Two columns carry the fixed bridge of a dispensing machine, 240 a year, and cables must pass up inside them. Each stands on a steel foot plate and ends under a beam 100 deep, 293 higher; both neighbours have a 90 x 70 opening centred 95 in from the column's outer face, at mid-depth. A cover lies flat on that outer face, with holes 25 either side of mid-depth, 63 and 233 above the foot. On the inner side a table edge passes 178 from the outer face and must leave a 25 finger gap. A motor can push the bridge sideways with 1,340 N, 393 above the foot, and the bridge must barely move.

Stiffness and a cable way both point to a closed tube. The finger gap allows 178 - 25 = 153 of width, so I take 150 x 100 tube with 4 mm walls: it leaves 28 to the table and matches the beam's depth. Its inside, 142 x 92, takes the whole 90 x 70 opening.

If each column takes half the push with no help from the beam, the foot sees 670 N x 393 = 263 N m. With about 79,000 mm³ of section modulus that is 3 MPa, and the top moves less than 0.01 mm. Stiffness is ample.

S235 tube is sawn to 293 and welded at both ends. Foot plate and beam end flush with the outer face, so the welds there are ground flush to let the cover lie flat. Four M4 threads for the cover are tapped straight through the 4 mm wall after welding, so heat can't shift them.

The part in CadQuery (millimetres):

```python
"""Column. Origin: the middle of its foot, with z up; the outer face is x = 75."""

import cadquery as cq

SKIRT_Z = 80
FOOT_PLATE = (60, 160, 16)
FRAME_Z = (SKIRT_Z + FOOT_PLATE[2], 588)
PAD = (44, 15)
BED_T = 12
BED_Z = FRAME_Z[1] + PAD[1] + BED_T
COLUMN, BEAM, BOX_WALL, BOX_R = (150, 100), (100, 200), 4, 8
BEAM_Z = 1020
SHOE = (160, 164, 12)
COLUMN_Z = (BED_Z + SHOE[2], BEAM_Z - BEAM[1] / 2)
WALL_SCREW_YS, WALL_SCREW_ZS = (-25, 25), (690, 860)


def box_tube(size, wall, r, length):
    outer = cq.Workplane("XY").rect(*size).extrude(length).edges("|Z").fillet(r)
    inner = (
        cq.Workplane("XY")
        .rect(size[0] - 2 * wall, size[1] - 2 * wall)
        .extrude(length)
        .edges("|Z")
        .fillet(r - wall)
    )
    return outer.cut(inner)


column = box_tube(COLUMN, BOX_WALL, BOX_R, COLUMN_Z[1] - COLUMN_Z[0])
screw_holes = (
    cq.Workplane("YZ", origin=(COLUMN[0] / 2, 0, 0))
    .pushPoints([(y, z - COLUMN_Z[0]) for y in WALL_SCREW_YS for z in WALL_SCREW_ZS])
    .circle(4 / 2)
    .extrude(-BOX_WALL)
)

result = column.cut(screw_holes)
```
